Carries one driven wheel of an 11 kg rover and brings it the motor's torque. Distances run outward from the gearbox's face.

- Gearbox shaft: 8 mm, 7 over its flat, ending at 20 mm. The flat is 12 mm long. The shaft must carry no wheel weight.
- Two ball bearings, 15 mm bore and 5 mm wide, at 8.5 to 13.5 and 32 to 37 mm. Their inner rings are 17.9 mm outside and turn with the axle.
- Wheel hub: 12 mm bore, from 37 to 68.2 mm. It must stop against the outer bearing's inner ring. Its two M4 set screws, at right angles, press at 46.2 mm.
- Load: 78 N across the axle at 78.2 mm. Torque is 1.8 N m, 3 at peak.
- Indoor, dusty.
- 20 a year.

The axle takes the bending, and the gearbox shaft only turns it. I turn it from stainless 303, which cuts cleanly and needs no coating.

The journals are ground to 15.01 mm for a press fit in the inner rings. A 17.5 mm shoulder between them sets the bearings' spacing and stays below the rings' 17.9 mm. The outer journal ends 0.2 mm short of the bearing's face, so the hub stops on the ring and not on the axle's step.

There the axle drops to 12 mm. Bending is 78 x (78.2 - 36.8) = 3.2 N m, or 19 MPa. A flat 10 mm long, 11 mm across, takes one of the set screws.

The inner end has a D-bore 0.02 mm over the shaft's nominal 8 mm. It is 12 mm deep, which covers the 11.5 mm of shaft that enters. It is broached in a blind hole, so a 6 mm drilling runs 12 mm deeper to hold the chips.

The model, in FreeCAD:

```python
"""Wheel axle. z = 0 is the gearbox's face; the flats for the motor's shaft and the hub's set screw look along x."""

import math

import FreeCAD as App
import Part
from FreeCAD import Vector

X = Vector(1, 0, 0)
Z = Vector(0, 0, 1)
LEAD_IN, SEAT_LEAD = 0.5, 0.3
SHAFT_PLAY = 0.02
D_PLAY = 0.02
D_DEPTH, CHIP_ROOM = 12, 12  # of the broached D-bores
PLATE_T = 12.7
DRIVE_SHAFT = 8
DRIVE_FLAT = 7
BEARING_BORE = 15
BEARING_W = 5
BEARING_AT = 5.5
HOUSING_L = 32
AXLE_FROM, AXLE_TO, AXLE_D, AXLE_FLAT, AXLE_FLAT_L = 8.5, 64.5, 12, 11, 10  # from the gearbox's face
JOURNAL_D = BEARING_BORE + 0.01
SHOULDER_D = 17.5
DRIVE_AT = BEARING_AT - HOUSING_L
GRUB_AT = 7
END_PLAY = 0.2


def half_section(*points):
    """(diameter, z) points, to revolve about Z."""
    corners = [Vector(d / 2, 0, z) for d, z in points]
    return Part.Face(Part.makePolygon(corners + corners[:1]))


def d_section(shaft, flat):
    """The bore for a flatted shaft; the flat looks along x."""
    r = (shaft + D_PLAY) / 2
    x = flat - (shaft - D_PLAY) / 2
    y = math.sqrt(r**2 - x**2)
    arc = Part.Arc(Vector(x, y, 0), Vector(-r, 0, 0), Vector(x, -y, 0))
    chord = Part.LineSegment(Vector(x, -y, 0), Vector(x, y, 0))
    return Part.Face(Part.Wire([arc.toShape(), chord.toShape()]))


def d_bore(shaft, flat):
    """Enters at z = 0 and goes down, with a lead-in, and a drilled room for the broach's chips."""
    bore = d_section(shaft, flat).extrude(Z * -D_DEPTH)
    room = blind_hole(2 * flat - shaft, D_DEPTH + CHIP_ROOM)
    lead = half_section((0, 0), (shaft + 2 * SEAT_LEAD, 0), (0, -shaft / 2 - SEAT_LEAD)).revolve(Vector(), Z, 360)
    return bore.fuse(room).fuse(lead).removeSplitter()


def blind_hole(d, depth):
    """Enters at z = 0, goes down and ends in the drill's point."""
    return half_section((0, 0), (d, 0), (d, -depth), (0, -depth - 0.3 * d)).revolve(Vector(), Z, 360)


AXLE_SEAT, AXLE_STEP, AXLE_GRUB = AXLE_D - SHAFT_PLAY, HOUSING_L + BEARING_W - END_PLAY, PLATE_T + GRUB_AT - DRIVE_AT
AXLE_INBOARD = [(JOURNAL_D - 1, AXLE_FROM), (JOURNAL_D, AXLE_FROM + LEAD_IN), (JOURNAL_D, AXLE_FROM + BEARING_W), (SHOULDER_D, AXLE_FROM + BEARING_W)]
AXLE_OUTBOARD = [(AXLE_SEAT - 1, AXLE_TO), (AXLE_SEAT, AXLE_TO - LEAD_IN), (AXLE_SEAT, AXLE_STEP), (JOURNAL_D - 1, AXLE_STEP), (JOURNAL_D, AXLE_STEP - LEAD_IN), (JOURNAL_D, HOUSING_L), (SHOULDER_D, HOUSING_L)]

axle = half_section((0, AXLE_FROM), *AXLE_INBOARD, *reversed(AXLE_OUTBOARD), (0, AXLE_TO)).revolve(Vector(), Z, 360)

bore = d_bore(DRIVE_SHAFT, DRIVE_FLAT)
bore.Placement = App.Placement(Z * AXLE_FROM, App.Rotation(X, 180))
axle = axle.cut(bore)

grub_flat = Part.makeBox(AXLE_D, AXLE_D, AXLE_FLAT_L, Vector(AXLE_FLAT - AXLE_D / 2, -AXLE_D / 2, AXLE_GRUB - AXLE_FLAT_L / 2))
axle = axle.cut(grub_flat)

result = axle.removeSplitter()
Part.show(result)
```
